Inside a robot's wrist, a belt pulley drives a small bevel pinion through this piece. Zero is the pulley's inner face, the floor of a shallow recess; distances run inward.

- Pulley: lies flat against the end, centred by its recess, 20.04 mm across and 1 mm deep; drives through a 3 mm spring pin 7 mm off the axis, 6 mm long, with 2.5 mm of it in the pulley.
- Lip seal on 20 mm diameter, from 1.5 to 5.5 mm.
- Two angular-contact bearings, 17 x 26 x 5, at 5.5–10.5 and 12.5–17.5 mm.
- Bevel pinion: 8 mm shank with a 2 mm key; its collar bears on the inner bearing at 17.5 mm. An M4 screw through the pulley pulls on the shank.
- Bearing preload of 250 N is set by shims between the collar and this piece.
- Torque about 2 N m at peak; 1,360 rpm.

1,200 a year.

Torque is low and space is short, so this is a stepped sleeve only 17 mm long, turned from C45.

The outer 5 mm is 20 mm in diameter for the seal, and its first millimetre centres the pulley. A 19 mm step then stops the first bearing, and a 17.004 mm seat takes both rings with a light grip. The sleeve ends 0.5 mm short of the pinion's collar. That gap holds the shims: the collar presses the inner ring until it meets them, so the screw can be tightened fully without changing the preload.

The bore is reamed to 8 mm to centre the shank. A broached 2 mm keyway carries the torque: 2 N m at 4 mm radius is 500 N. It leaves 3.5 mm of wall under the bearings. The pulley's pin sits in a reamed hole 3.5 mm deep on the side away from the keyway, with 1.5 mm of steel on either side of it.

The model, in build123d:

```python
"""Twist shaft."""

import math
from collections import namedtuple
from build123d import *

Hub = namedtuple("Hub", "u v r")
Key = namedtuple("Key", "width start length")
Turned = namedtuple("Turned", "outside inside lead", defaults=[(), 0.5])  # steps (diameter, length) from z = 0, and their chamfer
Facing = namedtuple("Facing", "side level outline stock band", defaults=[4, None])
Boring = namedtuple("Boring", "side level centre d depth cored fit", defaults=[0, False])
Drilling = namedtuple("Drilling", "side level points d depth kind", defaults=["through"])  # through, blind, flat, reamed or sunk
Tapping = namedtuple("Tapping", "side level points d depth through", defaults=[False])
BackFacing = namedtuple("BackFacing", "side level centre d stock")  # a face that looks away from that side, reached through its bore


def polar(r, angle, u=0, v=0):
    return u + r * math.cos(math.radians(angle)), v + r * math.sin(math.radians(angle))


def oblong(u0, u1, v0, v1, r):
    return [(u0, v0, r), (u1, v0, r), (u1, v1, r), (u0, v1, r)]


LEAD = 0.5
LIGHT_GRIP = 0.004
BACKLASH = 0.02  # of the module, comes off a gear's teeth; this part has none
CLAMP_GAP = 0.5  # room for the preload shims, between the sleeve's end and the pinion's collar
SPRING_PIN = (3, 6)
KEYWAY = {2: 1, 3: 1.4}
PITCH = {3: 0.5, 4: 0.7, 5: 0.8, 6: 1, 8: 1.25, 10: 1.5, 12: 1.75, 16: 2}
CLEAR = {3: 3.4, 4: 4.5, 5: 5.5, 6: 6.6, 8: 9, 10: 11, 16: 18}
CONE = 2.24  # ISO 10642 head, in diameters
TWIST_SEAL = (20, 28, 4)
B71803 = (17, 26, 5)
PULLEY_WIDTH = 6.4
SHANK = (8, 17)
SHANK_KEY = Key(2, 1, 8)
TWIST_PULLEY_PIN = (-7, 0)
TWIST_PULLEY_WEB = 2.5
TWIST_SHAFT = Turned([(TWIST_SEAL[0], 5), (19, 0.5), (B71803[0] + LIGHT_GRIP, 12 - CLAMP_GAP)], [(SHANK[0], 17.5 - CLAMP_GAP)], 0.3)
WAYS = {"X": Vector(1, 0, 0), "Y": Vector(0, 1, 0), "Z": Vector(0, 0, 1)}
PLANES = {"X": Plane.YZ, "Y": Plane.XZ, "Z": Plane.XY}


def way(side):
    return WAYS[side[-1]] * (-1 if side[0] == "-" else 1)


def point(side, level, u=0, v=0):
    return PLANES[side[-1]].from_local_coords((u, v, 0)) + WAYS[side[-1]] * level


def at(side, level, centre=(0, 0), turn=0):
    """A place whose z looks to that side."""
    return Location(Plane(point(side, level, *centre), x_dir=PLANES[side[-1]].x_dir, z_dir=way(side))) * Rot(0, 0, turn)


def tangent(a, b):
    """The straight from circle a to circle b, each (u, v, r), with r negative where the outline is hollow."""
    heading = math.atan2(b[1] - a[1], b[0] - a[0]) - math.asin((b[2] - a[2]) / math.dist(a[:2], b[:2]))
    return [(c[0] + c[2] * math.sin(heading), c[1] - c[2] * math.cos(heading)) for c in (a, b)], heading


def sketch(side, level, outline, inset=0):
    """The face inside an outline of straights and arcs."""
    if len(outline) == 1:
        return Face(Wire.make_circle(outline[0].r - inset, Plane(at("+" + side[-1], level, outline[0][:2]))))
    if sum(a[0] * b[1] - a[1] * b[0] for a, b in zip(outline, outline[1:] + outline[:1])) < 0:
        outline = outline[::-1]
    bare = [(n[0], n[1], n[2] if isinstance(n, Hub) else 0) for n in outline]
    headings = [tangent(a, b)[1] for a, b in zip(bare, bare[1:] + bare[:1])]
    arcs = []
    for k, node in enumerate(outline):
        turn = (headings[k] - headings[k - 1]) % math.tau
        u, v, r = node[0], node[1], node[2] - inset
        if not isinstance(node, Hub):
            turn -= math.tau * (turn > math.pi)
            r = 0 if not node[2] else max(r, 0.5) if turn > 0 else min(-node[2] - inset, -0.5)
            u, v = polar((r + inset) / math.cos(turn / 2), math.degrees(headings[k - 1] + turn / 2) + 90, u, v)
        arcs.append([point(side, level, *polar(r, math.degrees(headings[k - 1] + turn * f) - 90, u, v)) for f in (0, 0.5, 1)])
    edges = []
    for arc, following in zip(arcs, arcs[1:] + arcs[:1]):
        edges += [Edge.make_three_point_arc(*arc)] if (arc[0] - arc[2]).length > 1e-6 else []
        edges.append(Edge.make_line(arc[2], following[0]))
    return Face(Wire(edges))


def prism(axis, start, end, outline, inset=0):
    return Solid.extrude(sketch(axis, start, outline, inset), WAYS[axis[-1]] * (end - start))


def spun(axis, profile, centre=(0, 0)):
    """A body of revolution through corners (radius, level, fillet)."""
    return Solid.revolve(sketch("Y", 0, [(*p, 0)[:3] for p in profile]), 360, Axis.Z).transform_shape(Matrix(at("+" + axis, 0, centre).wrapped.Transformation()))


def stepped(steps, lead, sign):
    """The line (radius, z) of turned steps, each edge that stands out chamfered; sign is 1 outside and -1 inside."""
    line, z = [], 0
    for k, (d, length) in enumerate(steps):
        before, after = (min(lead, sign * (d - steps[n][0]) / 2) if 0 <= n < len(steps) else lead for n in (k - 1, k + 1))
        line += [(d / 2 - sign * before, z), (d / 2, z + lead)] if before > 0 else [(d / 2, z)]
        z += length
        line += [(d / 2, z - lead), (d / 2 - sign * after, z)] if after > 0 else [(d / 2, z)]
    return [p for p, q in zip(line, line[1:] + [(-1, -1)]) if math.dist(p, q) > 1e-6]


def length(turned):
    return sum(step[1] for step in turned.outside)


def half_section(turned):
    inside = stepped(turned.inside, turned.lead, -1) if turned.inside else [(0, 0), (0, length(turned))]
    return sketch("Y", 0, [(r, z, 0) for r, z in stepped(turned.outside, turned.lead, 1) + inside[::-1]])


def tap_depths(cut):
    """How deep the tap and its drill go."""
    pitch = PITCH[cut.d]
    return (cut.depth + 2 * pitch + 0.2, cut.depth + 3.5 * pitch + 0.5) if cut.through else (cut.depth, cut.depth + 3 * pitch)


def cutters(cut):
    """The solids that one machined feature takes away."""
    if isinstance(cut, Facing):
        return [Solid.extrude(sketch(cut.side, cut.level, cut.outline), way(cut.side) * cut.stock)]
    r, tip = cut.d / 2, math.tan(math.radians(20))
    if isinstance(cut, BackFacing):
        line = [(r, 0), (r, -cut.stock), (0, -cut.stock)]
    elif isinstance(cut, Boring):
        line = ([(r + LEAD, 0), (r, -LEAD)] if cut.fit else [(r, 0)]) + [(r, -cut.depth), (0, -cut.depth)]
    elif isinstance(cut, Tapping):
        core, (tapped, drilled) = r - PITCH[cut.d] / 2, tap_depths(cut)
        line = [(r, 0), (r, -tapped)] + ([(0, -tapped)] if cut.through else [(core, -tapped), (core, -drilled), (0, -drilled - core * tip)])
    else:
        head = next((CONE * d / 2 for d in CLEAR if CLEAR[d] == cut.d), r)
        line = ([(head, 0), (r, r - head)] if cut.kind == "sunk" else [(r, 0)]) + [(r, -cut.depth)]
        line += [(r - 0.1, -cut.depth), (r - 0.1, -cut.depth - 1), (0, -cut.depth - 1 - r * tip)] if cut.kind == "reamed" else [(0, -cut.depth - r * tip * (cut.kind != "flat"))]
    tool = spun("Z", [(0, 0), *line])
    return [tool.moved(at(cut.side, cut.level, p)) for p in getattr(cut, "points", None) or [cut.centre]]


def machined(cuts):
    return [solid for cut in cuts for solid in cutters(cut)]


def flank(module, teeth, shift, tip=1):
    """Points (radius, half angle of the tooth) up an involute flank of 20 degrees, from root to tip."""
    angle, pitch = math.radians(20), module * teeth / 2
    base, root, top = pitch * math.cos(angle), pitch + module * (shift - 1.25), pitch + module * (shift + tip)
    half = (math.pi / 2 + 2 * shift * math.tan(angle) - BACKLASH) / teeth + math.tan(angle) - angle
    radii = [root + (top - root) * k / 8 for k in range(9)]
    return [(r, math.degrees(half - math.tan(a := math.acos(min(base / r, 1))) + a)) for r in radii]


def tooth_gaps(gear):
    """The gaps of a spur gear that has a tooth on +x."""
    step, line = 360 / gear.teeth, flank(gear.module, gear.teeth, gear.shift, 1.05)
    left, right = ([Vector(*polar(r, base + sign * a), gear.start) for r, a in line] for base, sign in ((0, 1), (step, -1)))
    gap = Face(Wire([Edge.make_spline(left), Edge.make_three_point_arc(left[-1], Vector(*polar(line[-1][0] + 0.2, step / 2), gear.start), right[-1]), Edge.make_spline(right), Edge.make_line(right[0], left[0])]))
    return [gap.rotate(Axis.Z, k * step) for k in range(gear.teeth)]


def keyway(start, end, width, reach, side="+X"):
    return prism("Z", start, end, oblong(0, reach, -width / 2, width / 2, 0)).rotate(Axis.Z, 90 * (side == "+Y"))


def hub_groove(d, key):
    return key.width, d / 2 + KEYWAY[key.width]


TWIST_SHAFT_CUTS, SHANK_KEYWAY = [Drilling("-Z", 0, [TWIST_PULLEY_PIN], SPRING_PIN[0], SPRING_PIN[1] - TWIST_PULLEY_WEB, "reamed")], hub_groove(SHANK[0], SHANK_KEY)
steps = TWIST_SHAFT
cuts = TWIST_SHAFT_CUTS
gear = None
gaps = ()
groove = SHANK_KEYWAY

with BuildPart() as part:
    revolve(half_section(steps), Axis.Z)
    if gear:
        extrude(tooth_gaps(gear), gear.width, dir=(0, 0, 1), mode=Mode.SUBTRACT)
    if gaps:
        extrude(gaps, PULLEY_WIDTH, dir=(0, 0, 1), mode=Mode.SUBTRACT)
    if groove:
        add(keyway(0, length(steps), *groove), mode=Mode.SUBTRACT)
    if cuts:
        add(machined(cuts), mode=Mode.SUBTRACT)

result = part.part
```
